At the front of an actuator's tube, a 32 mm chromed rod slides out 250 mm at 9 mm/s, and a cap has to close the tube and hold the rod's guide and its wiper. The tube is 50 mm outside, with an internal thread M45 × 1.5, 14 mm deep from its end face. The bronze bush is 37 mm outside and 20 long; the wiper has a steel case 42 across and 7 long and belongs outermost. The rod brings only its own weight sideways and no thrust. Dust and splash water reach the area, and a cloth boot is drawn over tube and cap, so no edge may stand out to catch it. Fitters remove the cap to change the wiper; 400 units a year.

Bush and wiper are 27 mm long together, so part of that length goes back into the tube. The threaded spigot is 13 long and the head 16, and the bush lies across both.

All seats are bored in line from the front. The bush goes in first, against a 2 mm lip at the rear, and the wiper's case then keeps it there. The lip's bore is 33 mm, 0.5 mm clear of the rod on each side, so only the bush guides.

The thinnest wall that runs all round, 2.9 mm, is between the thread's run-out groove and the bush seat. That is ample with no thrust on the cap. The head matches the tube's 50 mm, so the boot finds no step. A blind hole, 4 across and 3 deep, takes a pin spanner. Free-cutting steel suits a piece that is nearly all turning, and zinc protects it.

CAD program (FreeCAD, mm):

```python
"""Guide cap."""

import math
import FreeCAD as App
import Part
from FreeCAD import Vector

LEAD_IN = 0.5  # chamfer of bores and spigots
RELIEF = 3  # width of the thread's run-out groove
UNDER = 2.2
TUBE_D = 50
CAP_HOOK = 4
CAP_HOOK_Z = 4.5
HOOK_DEPTH = 3
CAP_THREAD, CAP_SPIGOT, CAP_HEAD, CAP_LIP = 45, 13, 16, 2
BUSH_OD = 37
WIPER_OD, WIPER_L = 42, 7
ROD_D = 32


def broken(*corners):
    """A closed outline; a corner (a, b, c) is chamfered by c."""
    out = []
    for k, corner in enumerate(corners):
        if len(corner) == 2:
            out.append(corner)
            continue
        a, b, c = corner
        for other in (corners[k - 1], corners[(k + 1) % len(corners)]):
            far = math.hypot(other[0] - a, other[1] - b)
            out.append((a + (other[0] - a) * c / far, b + (other[1] - b) * c / far))
    return out


def half_section(outline):
    """The face of a turned piece from (diameter, z) corners, with their chamfers."""
    points = [Vector(r, 0, z) for r, z in radial(outline)]
    return Part.Face(Part.makePolygon(points + points[:1]))


def radial(outline):
    return broken(*[(d / 2, *rest) for d, *rest in outline])


def blind_hole(d, depth, point, way):
    """A blind hole with the drill's point, from point inward; way looks out of it."""
    bore = Part.makeCylinder(d / 2, depth, point, -way)
    tip = Part.makeCone(d / 2, 0, 0.3 * d, point - way * depth, -way)
    return bore.fuse(tip)


BUSH_Z = CAP_LIP - CAP_SPIGOT
CAP = [(ROD_D + 1, -CAP_SPIGOT, LEAD_IN), (CAP_THREAD, -CAP_SPIGOT, 1), (CAP_THREAD, -RELIEF), (CAP_THREAD - UNDER, -RELIEF), (CAP_THREAD - UNDER, 0),
       (TUBE_D, 0, 0.3), (TUBE_D, CAP_HEAD, 1), (WIPER_OD, CAP_HEAD, LEAD_IN), (WIPER_OD, CAP_HEAD - WIPER_L), (BUSH_OD, CAP_HEAD - WIPER_L, LEAD_IN),
       (BUSH_OD, BUSH_Z), (ROD_D + 1, BUSH_Z)]

cap = half_section(CAP).revolve(Vector(0, 0, 0), Vector(0, 0, 1), 360)
cap = cap.cut(blind_hole(CAP_HOOK, HOOK_DEPTH, Vector(0, TUBE_D / 2, CAP_HOOK_Z), Vector(0, 1, 0)))

result = cap
Part.show(result)
```
